- Moving rod of a small actuator; carries 60 N, push and pull, from the drive nut to the front eye. 100,000 a year.
- Datum: the rod's rear end, z = 0.
- Nut: a brass shank, 6.53 mm in diameter, enters 7 mm from the rear and must hold without turning.
- Eye: an M7 x 1 stud, 12 mm long, enters from the front. Its shoulder rests on the rod's end at z = 38.75.
- A lead screw 3.5 mm thick turns inside the rod when it is drawn in.
- Outside, the rod slides at 15 mm/s in an acetal bush of 9.1 mm, with about 0.05 mm of play a side.
- The front is exposed to spray, and the whole actuator should be light.

A screw has to fit inside and both ends need a joint, so the rod starts as drawn tube: 6061-T6, 9 mm outside and 6 inside, anodised against wear and damp. The drawn surface is the sliding surface, and only the ends are machined.

The 6 mm bore is already the tapping size for M7 x 1, so the front needs no drilling. The thread is 13.5 mm deep, more than the 12 mm stud, and the eye can be tightened to its shoulder. The wall outside the thread is 1 mm, the thinnest in the rod: 60 N over 25 mm² is 2.4 MPa.

At the rear the bore is opened to 6.5 mm over 7.5 mm. The nut's shank is 0.03 mm larger and is pressed in; the extra 0.5 mm lets the rod go home against the slider. Edges are chamfered 0.2 mm, so they do not scrape the bush at assembly.

The model, in CadQuery:

```python
"""Push rod."""

import cadquery as cq

RIB = 1.2
FIT = 0.05
TUBE_END = 73
CAP_T = 2
ROD_D, ROD_EDGE = 9, 0.2
OVERRUN = 1.5  # from each cut-off to its hard stop; the rod coasts 0.8
ROD_BORE = 6
ROD_THREAD = 7
ROD_TAP = 13.5
ROD_SEAT = 6.5
ROD_SEAT_L = 7.5
MOTOR_X = 18
PLATE_T = 0.8
FRONT_AT = 6.5
GEARBOX_L = FRONT_AT + PLATE_T
BEARING_W = 4
BULKHEAD_X = MOTOR_X + GEARBOX_L + FIT
BEARING_X = BULKHEAD_X + RIB
STOP_X = BEARING_X + BEARING_W + RIB  # the rib that is the rear hard stop
SLIDER_L = 3
ROD_L = TUBE_END + CAP_T - OVERRUN - STOP_X - SLIDER_L

result = (
    cq.Workplane("XY")
    .circle(ROD_D / 2)
    .extrude(ROD_L)
    .faces("<Z or >Z")
    .edges()
    .chamfer(ROD_EDGE)
    .faces(">Z")
    .workplane()
    .hole(ROD_BORE)
    .faces("<Z")
    .workplane()
    .hole(ROD_SEAT, ROD_SEAT_L)
    .faces(">Z")
    .workplane()
    .hole(ROD_THREAD, ROD_TAP)
)
```
